The wrist motor of a small robot sits on this deck, which closes the forearm's tray. Datum: wrist axis, y toward the elbow, on the tray's rim.

The tray's rim has M3 threads at (−14.5, 78), (31, 78), (−21, 168) and (31, 168). Its outline is given as a drawing: 50 mm wide at the wrist, about 62 mm at y 158. A hub of the elbow stands up beyond y 184.

The motor stands on top at (6, 113), with a 5 mm shaft down through the deck and three M3 threads, 5.5 mm deep, on 15 mm radius, the first toward the elbow. It weighs 130 g and gives 0.2 N m to a pinion of 6.7 mm radius. It must slide along y, 5 mm toward the wrist and 1.5 mm back.

On the wrist axis a slip ring's fixed stub, 6 mm with a flat 2.5 mm from its centre, must not turn. Its leads and small plug come up there and need tying near y 33. We make 200 a year.

All features are holes through a flat piece, so the deck is laser-cut from 2 mm 5052-H32, tumbled and anodised. The belt's working pull is only 0.2 N m / 6.7 mm = 30 N.

It follows the tray's outline and ends at y 176, 8 mm short of the elbow's hub. Four 3.4 mm holes take its screws.

The motor's three screws have slots 3.4 mm wide with 6.5 mm of travel, 5 mm toward the wrist and 1.5 mm away. An 8 mm wide slot lets the shaft move with them. M3 x 6 screws from below then reach 4 mm into the motor.

On the wrist axis a 6.2 mm hole with a flat keeps the slip ring's stub from turning. A 5 mm slot runs out of it for the leads and their plug. Two small slots at y 33 take a cable tie.

The model, in CadQuery:

```python
"""Forearm deck. The origin is on the wrist axis, 9 mm below the tray's rim, so the deck's underside is at z 9."""

from math import cos, pi, radians, sin, sqrt
import cadquery as cq

SLACKEN = 5
TIGHTEN = 1.5
FOREARM = 204
WRIST_MOTOR = (6, 113)
DECK_Z = 9
DECK_T = 2
ELBOW_D = 74
FORE_BOW = (750, 480)
FORE_INSET = 3.5
WRIST_D = 57
CLEARANCE = {1.6: 1.8, 2: 2.4, 2.5: 2.9, 3: 3.4, 4: 4.5, 5: 5.5}


def polar(r, angle):
    return r * cos(radians(angle)), r * sin(radians(angle))


def around(r, n, start=0):
    return [polar(r, start + 360 * k / n) for k in range(n)]


FLAT_HOLES = around(15, 3, 90)
FORE_BOSSES = [(-14.5, 78), (31, 78), (-21, 168), (31, 168)]


def forearm_plan(inset=0):
    """Round at wrist and elbow, and bowed between by two arcs that touch both ends."""
    r0, r1, sides = WRIST_D / 2, ELBOW_D / 2, []
    for side, bow in ((1, FORE_BOW[0]), (-1, -FORE_BOW[1])):
        y = ((bow - r0) ** 2 - (bow - r1) ** 2 + FOREARM**2) / (2 * FOREARM)
        centre = cq.Vector(-sqrt((bow - r0) ** 2 - y**2), y)
        a, b = (
            cq.Vector(0, h) + (cq.Vector(0, h) - centre).normalized() * (side * (r - inset))
            for h, r in ((0, r0), (FOREARM, r1))
        )
        middle = centre + ((a + b) * 0.5 - centre).normalized() * abs(bow - inset)
        sides.append([(p.x, p.y) for p in (a, middle, b)])
    (a0, m0, b0), (a1, m1, b1) = sides
    return (
        cq.Workplane("XY", origin=(0, 0, DECK_Z))
        .moveTo(*a0)
        .threePointArc(m0, b0)
        .threePointArc((0, FOREARM + r1 - inset), b1)
        .threePointArc(m1, a1)
        .threePointArc((0, inset - r0), a0)
        .close()
    )


def forearm_span(inset, y0, y1, corner):
    span = cq.Workplane("XY", origin=(0, y0, DECK_Z)).box(
        120, y1 - y0, DECK_T, centered=(True, False, False)
    )
    return (
        forearm_plan(inset)
        .extrude(DECK_T)
        .intersect(span)
        .edges("|Z")
        .edges(">Y")
        .fillet(corner)
    )


def deck_holes(motor, tie):
    """The flatted hole that holds the slip ring's stub, with a slot for its leads and their plug; the slots in which the motor tensions its belt, and slots for a cable tie."""
    x, y = motor[0], motor[1] + (TIGHTEN - SLACKEN) / 2
    travel = SLACKEN + TIGHTEN
    flat_x = sqrt(3.1**2 - 2.6**2)
    return (
        cq.Workplane("XY", origin=(0, 0, DECK_Z))
        .moveTo(flat_x, -2.6)
        .threePointArc((0, 3.1), (-flat_x, -2.6))
        .close()
        .extrude(DECK_T)
        .pushPoints([(0, 8)])
        .slot2D(12 + 5, 5, 90)
        .extrude(DECK_T)
        .pushPoints([(x, y)])
        .slot2D(travel + 8, 8, 90)
        .extrude(DECK_T)
        .pushPoints([(x + dx, y + dy) for dx, dy in FLAT_HOLES])
        .slot2D(travel + CLEARANCE[3], CLEARANCE[3], 90)
        .extrude(DECK_T)
        .pushPoints([(tie[0] - 3.5, tie[1]), (tie[0] + 3.5, tie[1])])
        .slot2D(5, 2, 90)
        .extrude(DECK_T)
    )


FORE_TIE = (3, 33)

deck = (
    forearm_span(FORE_INSET, -40, FOREARM - 28, 3)
    .cut(deck_holes(WRIST_MOTOR, FORE_TIE))
    .faces(">Z")
    .workplane(origin=(0, 0, 0))
    .pushPoints(FORE_BOSSES)
    .hole(CLEARANCE[3])
)

result = deck
```
